A plasma etch chamber with a bore of 360 mm, 323 mm deep, needs a removable lining that catches C4F8 polymer in place of the walls, lifts out upward for wet cleaning and screens the pump from the plasma; 30 a year. With heights from the chamber's floor, it must leave free a wafer slit in front (222 × 32 mm, centred at 232 mm), a 24 mm sight bore at left and right (232 mm), a 204 mm pump port behind (150 mm), and four 12 mm gauge ways that break slantwise into the bore 56° either side of the pump's axis, at 70 and 253 mm on the left and at 70 and 175 mm on the right. It works below 80 mTorr, carries only its own weight and may run 50 K warmer than the chamber.

The liner is a 2.5 mm sheet of 5052, laser-cut flat, rolled and butt-welded, then hard anodised against the plasma. The seam lies between the left sight hole and the wafer slit, where no opening crosses it.

It is 359.5 mm across and 322.5 mm high and simply stands in the bore. At 50 K above the chamber it grows 360 × 24 × 10⁻⁶ × 50 = 0.43 mm, so the 0.5 mm of play keeps it from jamming.

The wafer slit is 228 × 33 mm. Toward the pump I cut nine upright slots 18 mm wide and 92 to 204 mm high, following the port's circle, with ribs just under 4 mm between them. They open about 250 cm² of the port's 327 cm².

The gauge openings are 60 mm, centred 50° from the pump's axis. The slanting ways come out 20 mm beside those centres, so a 40 mm hole would half cover them.

CAD program (FreeCAD, mm):

```python
"""Liner."""

import FreeCAD as App
import Part
from FreeCAD import Vector
from math import asin, cos, degrees, radians, sin

UP = Vector(0, 0, 1)
RIGHT = Vector(1, 0, 0)
ISO_BORE = 204
SLIT_W = 228
SLIT_H = 33
CHAMBER_Z = 935
CHAMBER_TOP = 1298
CHAMBER_BORE = 360
CHAMBER_FLOOR = 40
STEP_Y = 190
TRANSFER_Z, PUMP_Z = 1207, 1125
GAUGE_PORTS = [(-225, STEP_Y, 1228), (-225, STEP_Y, 1045), (225, STEP_Y, 1150), (225, STEP_Y, 1045)]
WINDOW_BORE = 24
LINER_T = 2.5


def radial(r, angle, z):
    """A place on a drum, z outward and x along the circumference."""
    point = Vector(r * cos(radians(angle)), r * sin(radians(angle)), z)
    return App.Placement(point, App.Rotation(UP, angle + 90) * App.Rotation(RIGHT, 90))


def slab(w, l, r, z0, z1, frame):
    box = Part.makeBox(w, l, z1 - z0, Vector(-w / 2, -l / 2, z0))
    corners = [e for e in box.Edges if e.BoundBox.ZLength > (z1 - z0) / 2]
    return box.makeFillet(r, corners).transformed(frame.toMatrix())


def drill(places, d, depth):
    """Holes that go in against each place's z."""
    hole = Part.makeCylinder(d / 2, depth, Vector(0, 0, -depth))
    return [hole.transformed(place.toMatrix()) for place in places]


z, r = CHAMBER_Z + CHAMBER_FLOOR, CHAMBER_BORE / 2 - 0.25
slit = degrees(asin(SLIT_W / 2 / (r - LINER_T)))
height = CHAMBER_TOP - z - 0.5
liner = Part.makeCylinder(r, height).cut(Part.makeCylinder(r - LINER_T, height + 2, Vector(0, 0, -1)))

wedge = Part.makeCylinder(r + 1, SLIT_H, Vector(0, 0, TRANSFER_Z - z - SLIT_H / 2), UP, 2 * slit)
cuts = [wedge.rotated(Vector(0, 0, 0), UP, 270 - slit)]
cuts += drill([radial(r + 1, angle, TRANSFER_Z - z) for angle in (0, 180)], WINDOW_BORE, 10)
cuts += drill([radial(r + 1, 40 if x > 0 else 140, port_z - z) for x, _, port_z in GAUGE_PORTS], 60, 10)
for k in range(-4, 5):  # slots screen the pump from the plasma
    cuts.append(slab(18, ISO_BORE - 7 * k * k, 8, -10, 1, radial(r, 90 + 7 * k, PUMP_Z - z)))

result = liner.cut(cuts)
Part.show(result)
```
